We need 3,000 wheel bodies a year that carry a 4.80/4.00-8 tyre outside and a motor's rotor inside, in mud and rain. Taking heights from the tyre's middle plane, the beads sit on 203 mm with 55 mm between the flanges; a steel ring of 154.09 mm outside and 47 mm length, knurled to keep its grip when warm, is dropped into the hub at 150 °C, clear of the O-ring's seat, and sits centred on the plane. Covers close both ends at ±32 mm, with spigots of 153.96 mm on one side and 151.96 mm on the other, O-rings at ±28 mm and five M4x16 screws each on a 162 mm circle, which reach 11.5 mm in. The tube's valve, 11.3 mm at its foot, leaves at 97.5 mm radius and +11 mm toward the smaller spigot, leaning 45° to the axis, 47.5° past a screw; the tread brings 1,962 N radially, 981 N sideways and 51 N m.

Rim, web and motor housing are one A380 die casting, so no bolted joint lies between rim and housing. The tyre bed is undercut between its flanges, so side slides form it. An 8 mm deep well in the middle lets the beads be levered on, and its 45° flank gives the valve a square seat.

The rim wall is 3.2 mm, joined to the barrel by a 5 mm web in the tyre's plane. The barrel is bored to 154 mm from one end for both the ring and its cover. At +23.5 mm it steps down to 152 mm, and this 1 mm shoulder stops the ring.

The barrel's wall is too thin for M4 threads, so ribs outside it thicken the metal at each screw. Threads are 14 mm deep. Chamfers at both mouths lead the O-rings in.

The model, in FreeCAD:

```python
"""Hub."""

import math
import FreeCAD as App
import Part
from FreeCAD import Vector

LEAD_IN = 0.5
STOCK = 0.5  # on the faces of die castings that are turned
DRAFT = 1.5
BREAK_OUT = 1
SEAT_R, RIM_Z = 101.5, 27.5
HEEL_R = 3
FLANGE_R, HUB_Z = 111.5, 32
WELL_R, WELL_Z, RIM_WALL, WEB_T = 93.5, 7, 3.2, 5
FLANK_Z = WELL_Z + SEAT_R - WELL_R
BARREL_R = 81.5
RING_BORE, CLOSED_BORE = 154, 152
SCREW_R, SCREWS, SCREW_ANGLE = 81, 5, 41
SCREW_D = 4
SCREW_PITCH = 0.7
SCREW_RIB_R, TAP_DEPTH, TAP_HOLE_DEPTH = 4, 14, 17
VALVE_ANGLE = 88.5
VALVE_HOLE_D = 11.3
VALVE_R, VALVE_Z = (WELL_R + SEAT_R) / 2, (WELL_Z + FLANK_Z) / 2
VALVE_BASE_L = 5
RING_L = 47

ORIGIN, X_AXIS, Z_AXIS = Vector(0, 0, 0), Vector(1, 0, 0), Vector(0, 0, 1)


def lean(depth, angle=DRAFT):
    return depth * math.tan(math.radians(angle))


def outline(corners):
    """A polygon; a third number rounds that corner."""
    points = [Vector(c[0], c[1], 0) for c in corners]
    bends = []
    for i, corner in enumerate(corners):
        p = points[i]
        radius = corner[2] if len(corner) == 3 else 0
        to_last = (points[i - 1] - p).normalize()
        to_next = (points[(i + 1) % len(points)] - p).normalize()
        half_angle = to_last.getAngle(to_next) / 2
        setback = radius / math.tan(half_angle)
        middle = p
        if radius:
            middle = p + (to_last + to_next).normalize() * (radius / math.sin(half_angle) - radius)
        bends.append((p + to_last * setback, middle, p + to_next * setback))
    edges = []
    for i, (start, middle, end) in enumerate(bends):
        edges.append(Part.LineSegment(bends[i - 1][2], start).toShape())
        if len(corners[i]) == 3:
            edges.append(Part.Arc(start, middle, end).toShape())
    return Part.Face(Part.Wire(edges))


def mirrored(corners):
    return [(c[0], -c[1], *c[2:]) for c in reversed(corners)]


def section(corners):
    """An outline of (radius, height) corners, to revolve about z."""
    return outline(corners).rotated(ORIGIN, X_AXIS, 90)


def tapped(d, pitch, thread, depth):
    """The section of a blind tapped hole that runs down from z = 0."""
    core = (d - pitch) / 2
    return section([(0, 0), (d / 2, 0), (d / 2, -thread), (core, -thread), (core, -depth), (0, -depth - lean(core, 31))])


VALVE_FOOT = Vector(VALVE_R, 0, VALVE_Z)
VALVE_DIR = Vector(-1, 0, 1).normalize()
HUB_CORE_TIP_R = CLOSED_BORE / 2 - 1.5 * STOCK


def hub_casting():
    """Barrel, web and drop-centre rim as they leave the die; z runs from the tyre's middle plane toward the smaller spigot."""
    end, under_seat, under_well = HUB_Z + STOCK, SEAT_R - RIM_WALL, WELL_R - RIM_WALL
    shift = lean(RIM_WALL, 22.5)
    half = [(BARREL_R, end), (BARREL_R + lean(end), WEB_T / 2, 1.5), (under_well - 0.2, WEB_T / 2, 1.5),
            (under_well, WELL_Z + shift, 4), (under_seat, FLANK_Z + shift, 2), (under_seat + 0.4, HUB_Z - 2.5, 5),
            (FLANGE_R - 4, HUB_Z + 0.2, 6), (FLANGE_R - 0.1, HUB_Z - 0.4, 1.6), (FLANGE_R, RIM_Z + 2),
            (FLANGE_R - 0.1, RIM_Z + 0.4, 1.2), (SEAT_R, RIM_Z, HEEL_R), (SEAT_R, FLANK_Z, 2), (WELL_R, WELL_Z, 2)]
    casting = section([(0, end), *half, *mirrored(half), (0, -end)]).revolve(ORIGIN, Z_AXIS, 360)
    # the seam of each rib faces the axis, inside the barrel
    rib = Part.makeCone(SCREW_RIB_R + lean(end, 1), SCREW_RIB_R, end, Vector(-SCREW_R, 0, 0), Z_AXIS)
    ribs = []
    for i in range(SCREWS):
        for turn in (0, 180):
            ribs.append(rib.rotated(ORIGIN, X_AXIS, turn).rotated(ORIGIN, Z_AXIS, 180 + i * 360 / SCREWS))
    casting = casting.multiFuse(ribs).removeSplitter()
    wide, narrow, step = RING_BORE / 2 - 0.3, CLOSED_BORE / 2 - STOCK, RING_L / 2 - STOCK
    core = section([(0, -end), (wide, -end), (wide - lean(end + step, 1), step), (narrow, step + 0.3),
                    (HUB_CORE_TIP_R, end), (0, end)]).revolve(ORIGIN, Z_AXIS, 360)
    return casting.cut(core)


HUB_BORE = [(RING_BORE / 2 + LEAD_IN, -HUB_Z), (RING_BORE / 2, -HUB_Z + 3 * LEAD_IN), (RING_BORE / 2, RING_L / 2),
            (CLOSED_BORE / 2, RING_L / 2), (CLOSED_BORE / 2, HUB_Z - 3 * LEAD_IN), (CLOSED_BORE / 2 + LEAD_IN, HUB_Z)]

hole = tapped(SCREW_D, SCREW_PITCH, TAP_DEPTH, TAP_HOLE_DEPTH).revolve(ORIGIN, Z_AXIS, 360)
hole.translate(Vector(SCREW_R, 0, HUB_Z))
face = [(WELL_R, HUB_Z), (WELL_R, HUB_Z + BREAK_OUT), (0, HUB_Z + BREAK_OUT)]

hub = hub_casting()
hub = hub.cut(section(HUB_BORE + face + mirrored(face)).revolve(ORIGIN, Z_AXIS, 360))
for turn in (0, 180):
    for i in range(SCREWS):
        hub = hub.cut(hole.rotated(ORIGIN, X_AXIS, turn).rotated(ORIGIN, Z_AXIS, i * 360 / SCREWS))
valve_hole = Part.makeCylinder(VALVE_HOLE_D / 2, 2 * VALVE_BASE_L, VALVE_FOOT - VALVE_DIR * VALVE_BASE_L, VALVE_DIR)
hub = hub.cut(valve_hole.rotated(ORIGIN, Z_AXIS, VALVE_ANGLE - SCREW_ANGLE))

result = hub
Part.show(result)
```
